- Purpose: holds the stator of a 1 kW motor in a welding gun's actuator, and joins the actuator's two ends. Air is its only cooling.
- Datum: the front joint face; depths run rearward to the rear joint face at 121 mm.
- Stator: 108 mm outside, from 42 to 100 mm deep. Its windings, 101 mm across, stand out 14 mm at each end. It must not turn when warm: a groove along its underside, 6.1 mm wide and 1.5 mm deep, takes the point of an M6 set screw.
- Front bearing: 78 mm outside, 13.5 to 23.5 mm deep, free to slide. A shaft seal of 80 mm outside lies 4 to 12 mm deep.
- Front part: an 80 mm spigot, 3 mm long, and M8 screws at (±28, ±38).
- Rear part: a 108 mm spigot, 5 mm long, and M6 threads on the diagonals, 60.5 mm from the axis.
- Pull between the ends: 7.2 kN, 21.6 kN at peak.
- Volume: 300 a year.

Cooling ribs and long screw holes all run along the axis, so an extruded section provides them without machining. I saw 124 mm lengths of 6063-T6, and face them to 121 mm and bore them on a lathe.

The section is 130 mm across with notched corners. Two 4 mm ribs in each notch add surface for the air. Between them a 7 mm hole comes with the extrusion and takes the long M6 screw to the rear part. Its head sits in a corner pocket 14 mm deep. Each of the four carries 5.4 kN at peak.

From the rear, a 108 mm bore takes both the stator, shrunk in, and the rear spigot. In front it narrows to 104 mm, which stops the stator and still clears the windings. A 78 mm bore lets the bearing slide. In front of it one 80 mm bore holds the seal and centres the front part.

A screw hole from below reaches the stator and keys it when the housing warms and its grip eases. Four M6 holes are tapped in the top.

The part in CadQuery (millimetres):

```python
"""Motor housing. Its axis is z, which runs forward, with y up: the front joint face lies at z = -44, the rear one at z = -165."""

import math
import cadquery as cq

BODY_HALF, NOTCH_EDGE, NOTCH_FLOOR_R, NOTCH_BLEND, RIB_W, RIB_PITCH, RIB_TOP = 65, 38, 67, 4, 4, 10, 73
MOTOR_FRONT = -44
MOTOR_REAR = -165
TIE_R, TIE_SEAT, TIE_POCKET = 60.5, -58, 36
TOP_HOLES = [(x, z) for x in (-26, 26) for z in (-135, -61)]
STATOR_D = 108
STACK = (-144, -86)
MOTOR_WALL, MOTOR_ROOM_D = -68, 104
FRONT_BEARING = (60, 78, 10)
ROTOR_SEAL, ROTOR_SEAL_AT = (60, 80, 8), -56
CASING_SCREWS = [(x, y) for x in (-28, 28) for y in (-38, 38)]
PITCH = {3: 0.5, 4: 0.7, 5: 0.8, 6: 1, 8: 1.25, 10: 1.5, 12: 1.75}
CORE = {3: 2.5, 4: 3.3, 5: 4.2, 6: 5, 8: 6.8, 10: 8.5, 12: 10.2}
LEAD_IN = 0.6


def tapped(body, face, spots, d, depth):
    """A blind tapped hole: the thread at its major diameter, and the tap drill three pitches deeper."""
    body = body.copyWorkplane(face).pushPoints(spots).hole(d, depth)
    return body.copyWorkplane(face).pushPoints(spots).hole(CORE[d], depth + 3 * PITCH[d])


def turned(profile):
    """Revolves a profile of (diameter, z) about the z axis."""
    return cq.Workplane("XZ").polyline([(d / 2, z) for d, z in profile]).close().revolve(360, (0, 0, 0), (0, 1, 0))


def bore_end(d, z, toward, size=LEAD_IN):
    return [(d + 2 * size, z), (d, z + toward * size)]


DIAGONALS = (45, 135, 225, 315)
TOP_HOLE_DEPTH = 8
LENGTH = MOTOR_FRONT - MOTOR_REAR


def body_section():
    """The housing's extruded body: a square with notched corners, the cooling ribs and the long screw holes."""
    rear = cq.Workplane("XY", origin=(0, 0, MOTOR_REAR))
    wide = rear.rect(2 * BODY_HALF, 2 * NOTCH_EDGE).extrude(LENGTH).edges("|Z").fillet(3)
    tall = rear.rect(2 * NOTCH_EDGE, 2 * BODY_HALF).extrude(LENGTH).edges("|Z").fillet(3)
    core = rear.circle(NOTCH_FLOOR_R).extrude(LENGTH).intersect(
        rear.rect(2 * BODY_HALF - 8, 2 * BODY_HALF - 8).extrude(LENGTH)
    )
    body = (
        wide.union(tall)
        .union(core)
        .edges("|Z")
        .filter(lambda e: abs(math.hypot(e.Center().x, e.Center().y) - NOTCH_FLOOR_R) < 0.01)
        .fillet(NOTCH_BLEND)
    )
    ribs = (
        rear.pushPoints([(RIB_TOP - 8, y) for y in (-RIB_PITCH / 2, RIB_PITCH / 2)])
        .slot2D(16, RIB_W)
        .extrude(LENGTH)
    )
    for a in DIAGONALS:
        body = body.union(ribs.rotate((0, 0, 0), (0, 0, 1), a))
    return body.cut(rear.polarArray(TIE_R, 45, 360, 4).circle(3.5).extrude(LENGTH))


STATOR_ROOM = [*bore_end(STATOR_D, MOTOR_REAR, 1), (STATOR_D, STACK[1]), (MOTOR_ROOM_D, STACK[1]), (MOTOR_ROOM_D, MOTOR_WALL)]
FRONT_SEATS = [(FRONT_BEARING[1], MOTOR_WALL), *bore_end(FRONT_BEARING[1], ROTOR_SEAL_AT, -1, 0.3)[::-1], (ROTOR_SEAL[1], ROTOR_SEAL_AT),
               *bore_end(ROTOR_SEAL[1], MOTOR_FRONT, -1)[::-1]]

housing = body_section().cut(turned([(0, MOTOR_REAR), *STATOR_ROOM, *FRONT_SEATS, (0, MOTOR_FRONT)]))

tie_pockets = (
    cq.Workplane("XY", origin=(0, 0, TIE_SEAT))
    .rarray(2 * (TIE_POCKET + 25), 2 * (TIE_POCKET + 25), 2, 2)
    .rect(50, 50)
    .extrude(MOTOR_FRONT - TIE_SEAT)
    .edges("|Z")
    .fillet(6.5)
)
housing = housing.cut(tie_pockets)

front_face = cq.Workplane("XY", origin=(0, 0, MOTOR_FRONT))
top_face = cq.Workplane("ZX", origin=(0, BODY_HALF, 0))
stator_screw_face = cq.Workplane("XZ", origin=(0, -BODY_HALF, sum(STACK) / 2))

housing = tapped(housing, front_face, CASING_SCREWS, 8, 17)
housing = tapped(housing, top_face, [(z, x) for x, z in TOP_HOLES], 6, TOP_HOLE_DEPTH)
housing = housing.copyWorkplane(stator_screw_face).pushPoints([(0, 0)]).hole(6, BODY_HALF / 2)

result = housing
```
